The front cover of a 63 mm bore air cylinder seals the barrel and guides and seals a 25 mm rod. Zero is the ledge in the barrel that it stops on, and forward is outward. Its seat is 65 mm in diameter. A 2.5 mm circlip starts at 7 mm, with lugs reaching in to 52.8 mm diameter. The mounting face at 12.5 mm must stay clear.

It carries a bush 25 x 28 x 15 mm, a combined rod seal and wiper 25 x 32 x 4 mm whose wiper lip needs a further 1.2 mm, and a rubber bumper with a 33 mm hole, 3 mm thick, lying behind zero. The piston lands on the bumper and can squeeze it by 1.8 mm. The piston's face has a recess 36 mm across and 9.3 mm deep. Pressure reaches 15 bar, and landing puts 7.1 kN on it. The rod end carries 2.2 kg. Make 3,000 a year.

Bush seat, a throat, the seal and the wiper's mouth need 15.3 + 1 + 4 + 1.2 = 21.5 mm in line, and only 12.5 mm lies ahead of the ledge. So a hub carries the bush backward into the piston's recess. It may reach 9.3 - 1.8 + 3 = 10.5 mm, and it uses all of that. At 35 mm across it clears the recess by 0.5 mm and leaves 3.5 mm round the bush, or 2.8 mm at the bumper's neck.

The cover is turned from 6061-T6 bar and anodised, with the seat, the rod's way and the O-ring groove kept true to each other. The flange is 6.8 mm thick, 0.2 mm short of the circlip. A 43 mm boss passes inside the lugs and ends 1.5 mm below the mounting face.

The bumper snaps into a 33.6 mm neck on the hub. The rim groove takes a 2 mm O-ring with 22% squeeze.

The part in OpenSCAD (millimetres):

```openscad
// Short front cover.

$fn = 180;

FRONT_STEP = 12.5;  // front face to the end of the bore
SEAT_LEDGE = 1;  // the covers stop on this ledge at each end of the bore
EDGE = 0.3;  // broken edges
LEAD = 0.5;  // lead-in chamfers
CLIP_THICKNESS = 2.5;
CLIP_PLAY = 0.2;  // of a cover under its circlip
COVER_PLAY = 0.08;  // the least, on the diameter
COVER_LEAD = [0.15, 0.5];  // on a cover's inner edge; it clears the corner of the seat: radial, axial
GLAND_DEPTH = 1.55;
GLAND_WIDTH = 2.7;
GLAND_Z = 1.3;  // from a cover's inner face
BOSS_FILLET = 1.2;
BOSS_CHAMFER = 0.6;
BUSH_LENGTH = 15;
BUSH_SEAT = BUSH_LENGTH + 0.3;  // the longest bush goes in flush without bottoming
HUB_WALL = 3.5;  // of the front cover's hub round the bush
HUB_NECK = 0.7;  // a bumper snaps into a neck of this depth, on that hub and on one behind the piston
WIPER_GAP = 0.75;  // mouth of the boss round the rod: radial
WIPER_LAND = 1.2;  // and axial
ROD_SEAL_DEPTH = 3.5;  // groove of the seal and wiper
ROD_SEAL_WIDTH = 4;
THROAT_GAP = 0.25;  // between bush and seal: radial
THROAT_LAND = 1;  // and axial
BUMPER_THICKNESS = 3;

bore = 63;
lip = 3;
boss_d = 43;
boss_sunk = 1.5;
bush_d = 28;
rod = 25;

seat = bore + 2 * SEAT_LEDGE;
cover_d = seat - COVER_PLAY;
gland_d = seat - 2 * GLAND_DEPTH;
flange = FRONT_STEP - lip - CLIP_THICKNESS - CLIP_PLAY;
boss_top = FRONT_STEP - boss_sunk;
rod_seal_z = boss_top - WIPER_LAND - ROD_SEAL_WIDTH;
hub_d = bush_d + 2 * HUB_WALL;
hub_height = BUSH_SEAT + THROAT_LAND - rod_seal_z;
neck_d = hub_d - 2 * HUB_NECK;

hub = -hub_height;

// A closed outline of [radius, z] points, to revolve about z.
module cover_section() {
    r = cover_d / 2;
    root = gland_d / 2;

    polygon(concat(
        [
            [hub_d / 2 - LEAD, hub],
            [hub_d / 2, hub + LEAD],
            // neck for the bumper
            [hub_d / 2, -BUMPER_THICKNESS],
            [neck_d / 2, -BUMPER_THICKNESS],
            [neck_d / 2, 0],
            // flange with its O-ring groove
            [r - COVER_LEAD[0], 0],
            [r, COVER_LEAD[1]],
            [r, GLAND_Z],
            [root, GLAND_Z],
            [root, GLAND_Z + GLAND_WIDTH],
            [r, GLAND_Z + GLAND_WIDTH],
            [r, flange - EDGE],
            [r - EDGE, flange]
        ],
        // the boss inside the circlip
        [
            for (a = [90 : -5 : 0])
                [boss_d / 2 + BOSS_FILLET * (1 - cos(a)), flange + BOSS_FILLET * (1 - sin(a))]
        ],
        [
            [boss_d / 2, boss_top - BOSS_CHAMFER],
            [boss_d / 2 - BOSS_CHAMFER, boss_top],
            // the rod's way: mouth, seal groove, throat, bush seat
            [rod / 2 + WIPER_GAP, boss_top],
            [rod / 2 + WIPER_GAP, boss_top - WIPER_LAND],
            [rod / 2 + ROD_SEAL_DEPTH, boss_top - WIPER_LAND],
            [rod / 2 + ROD_SEAL_DEPTH, rod_seal_z],
            [rod / 2 + THROAT_GAP, rod_seal_z],
            [rod / 2 + THROAT_GAP, hub + BUSH_SEAT],
            [bush_d / 2, hub + BUSH_SEAT],
            [bush_d / 2, hub + LEAD],
            [bush_d / 2 + LEAD, hub]
        ]
    ));
}

rotate_extrude()
    cover_section();
```
